- One of two posts that hold the fixed rod of a lid hinge; 3,000 a year.
- Datum: the post's axis, z 0 on top of the deck; x along the hinge, y forward.
- Deck: 4 mm thick, with a hole 9.8 mm round and 6.15 across two flats that face x. An M4 screw comes up from below, through a washer 12 mm across and 1 mm thick that spans the hole.
- Rod: 2.9 mm, hardened, along x at z 22, y −0.15. It slides in from the side at assembly, then must neither turn nor rattle. Lid brakes twist it with 560 N mm a post. The front is within reach while the lid is open.
- Housing: the post passes through a 10 mm hole that ends at z 17.5.
- A lug of the lid moves past 6.8 mm to one side of the axis.
- Load at the rod: half of 16 N lid weight and 60 N hand force, 38 N in any direction. When the lid is fully open, its raised handle lies 200 mm behind the rod and its stop 14 mm behind; 60 N down on the handle then pulls each post up with about 60 x (200 - 14) / 14 / 2 = 400 N.
- Spills and 70% ethanol reach it.

A short round post with a cross hole is a lathe job. I turn it from 303 stainless bar, which cuts freely and needs no coating against ethanol and spills.

The body is 9.5 mm across, which passes the housing's 10 mm hole. The foot has two flats, 6 mm apart and 3.5 long, that fit the deck's hole. They keep the cross hole in line with the other post's while the M4 screw is tightened. Beside the flats the full round forms a shoulder on the deck. 38 N at 22 mm and the brake's 560 N mm tilt the post about that shoulder's edge, 3.6 mm from the axis, so the screw holds (38 x 22 + 560) / 3.6 = 390 N. A hand on the handle of the open lid adds its pull of 400 N; 790 N in all is still little for M4.

The rod hole is 3.2 mm, so the 2.9 mm rod slides in easily. An M4 set screw from the front then presses the rod against the rear of the hole, which takes up the play and stops it turning. Its thread has 3.1 mm of metal, over four turns. A 7.5 mm cap, 2 mm high, ends the post.

The model, in OpenSCAD:

```openscad
// Hinge post.

$fn = 96;

HINGE_Z = 222;
POST_D = 9.5;
POST_TOP = 226.5;
POST_CAP = [7.5, 2];  // diameter, height
POST_BORE = 3.2;
TENON = [6, 3.5];  // two flats key each post into the deck
POST_TAP = 12;
DECK_Z = 196;
DECK_T = 4;
DECK_TOP = DECK_Z + DECK_T;
CHAMFER = 0.3;
eps = 0.01;

// A round bar from z[0] to z[1], chamfered at both ends.
module chamfered_bar(z, d, c) {
    r = d / 2;
    rotate_extrude()
        polygon([
            [0, z[0]], [r - c, z[0]], [r, z[0] + c],
            [r, z[1] - c], [r - c, z[1]], [0, z[1]]
        ]);
}

// A round post on the deck, with two flats on its tenon and an M4 thread in it.
module keyed_post(top) {
    across = TENON[0];
    low = -TENON[1];
    difference() {
        chamfered_bar([low, top - DECK_TOP], POST_D, CHAMFER);
        for (s = [-1, 1])
            translate([s * (across + POST_D) / 2, 0, (low - eps) / 2])
                cube([POST_D, 2 * POST_D, eps - low + 0], center = true);
        translate([0, 0, low - eps]) {
            cylinder(d = 4, h = POST_TAP + eps);
            cylinder(d = 3.3, h = POST_TAP + 3 + eps);
        }
    }
}

difference() {
    union() {
        keyed_post(POST_TOP);
        translate([0, 0, POST_TOP - DECK_TOP - eps])
            cylinder(d = POST_CAP[0], h = POST_CAP[1] + eps);
    }
    translate([0, 0, HINGE_Z - DECK_TOP]) {
        rotate([0, 90, 0])
            cylinder(d = POST_BORE, h = POST_D + 2 * eps, center = true);
        rotate([-90, 0, 0])
            cylinder(r = 2, h = POST_D);  // for the set screw
    }
}
```
